For cutting equal lengths of up to 150 mm, a band saw has a sliding length stop, and this piece carries it beside the vise, indoors among dry chips. It enters an M10 thread 16 mm deep in the side of the vise bed, behind a lock nut 8.4 mm high; the band cuts 10 mm out from that side, and the stop has a 10.1 mm bore 14 mm long, with a finger that reaches 48 mm back toward the band. A bar pushed home by hand may press on the finger with 300 N, parallel to the bore and 58 mm from its axis; the saw's footprint ends 272 mm out from the bed, and 2,000 are needed a year.

The bar's push runs parallel to the rod but 58 mm beside it, so it bends the rod equally all the way from the stop to the bed. The thread's root is the weak place: 300 x 58 / 53 = 330 MPa. Mild steel would stay bent. I use 42CrMo4 rod that is sold bright, hardened and tempered, so it needs no heat treatment after cutting.

It is a plain 10 mm rod, sawn to length, chamfered at both ends and threaded M10 at one. Its diameter as supplied is already the sliding fit for the stop's 10.1 mm bore.

The length is 240 mm. With 16 mm in the bed, 224 mm stands free. Less 10 mm to the band and 62 mm for the stop with its finger, that allows a cut length of about 150 mm, and the rod's end stays 48 mm inside the footprint.

CAD program (CadQuery, mm):

```python
"""Stop rod."""

import cadquery as cq

ROD_D = 10
ROD_L = 240

lead = 0.5

result = (
    cq.Workplane("XY")
    .circle(ROD_D / 2)
    .extrude(ROD_L)
    .faces("<Z or >Z")
    .edges()
    .chamfer(lead)
)
```
